- Seals the screw cap of a drone's spray tank, which is opened for every filling.
- Neck: flat end face from 83 to 100.5 mm in diameter.
- Cap: a flat floor with a round recess 100.1 mm in diameter and 2 mm deep. The thread has 4 mm pitch, and the cap is tightened by hand.
- The gasket has to stay in the cap when that comes off and hangs on its tether.
- It sees water-based farm chemicals, sun and splashing. The tank is vented, so there is hardly any pressure.
- 400 a year.

With hardly any pressure, the seal needs an even, soft contact more than force. EPDM stands up to sun and water-based chemicals. A flat ring is cut by laser from 2.5 mm sheet, since 400 a year don't justify a mould for so plain a shape.

The outside is 100.9 mm, 0.8 mm more than the recess, so the ring is pressed in and stays there without glue. The inside is 88 mm, which keeps its edge 2.5 mm back from the neck's opening and leaves a contact band about 6 mm wide.

Squeezing the ring from 2.5 to 2 mm takes 20 %. On a 4 mm pitch that is an eighth of a turn after first contact, but a hand doesn't get that far. Even soft EPDM of 40 Shore A, with a modulus of about 1.7 MPa, needs at least 0.34 MPa, or 610 N on the band's 1790 mm². With friction of about 0.3 at the thread and at the ring, both some 50 mm from the axis, that takes 19 N m, and a hand gives about 10.

Those 10 N m press the ring with about 330 N, or 0.18 MPa. That is 1.8 bar, against a few hundredths of a bar from the liquid's head, so it seals without the full squeeze. The sheet should be ordered in 40 Shore A: it then gives by up to a quarter of a millimetre and evens out the plastic faces, which a harder one would do less well.

The model, in FreeCAD:

```python
"""Cap gasket."""

import FreeCAD as App
import Part
from FreeCAD import Vector

NECK_D = 105
NECK_PITCH = 4
NECK_MOUTH = 88
GASKET_SHEET = 2.5
THREAD_DEPTH = 0.56

inner = NECK_MOUTH
outer = NECK_D - 2 * THREAD_DEPTH * NECK_PITCH + 0.4
length = GASKET_SHEET

result = Part.makeCylinder(outer / 2, length).cut(Part.makeCylinder(inner / 2, length))
Part.show(result)
```
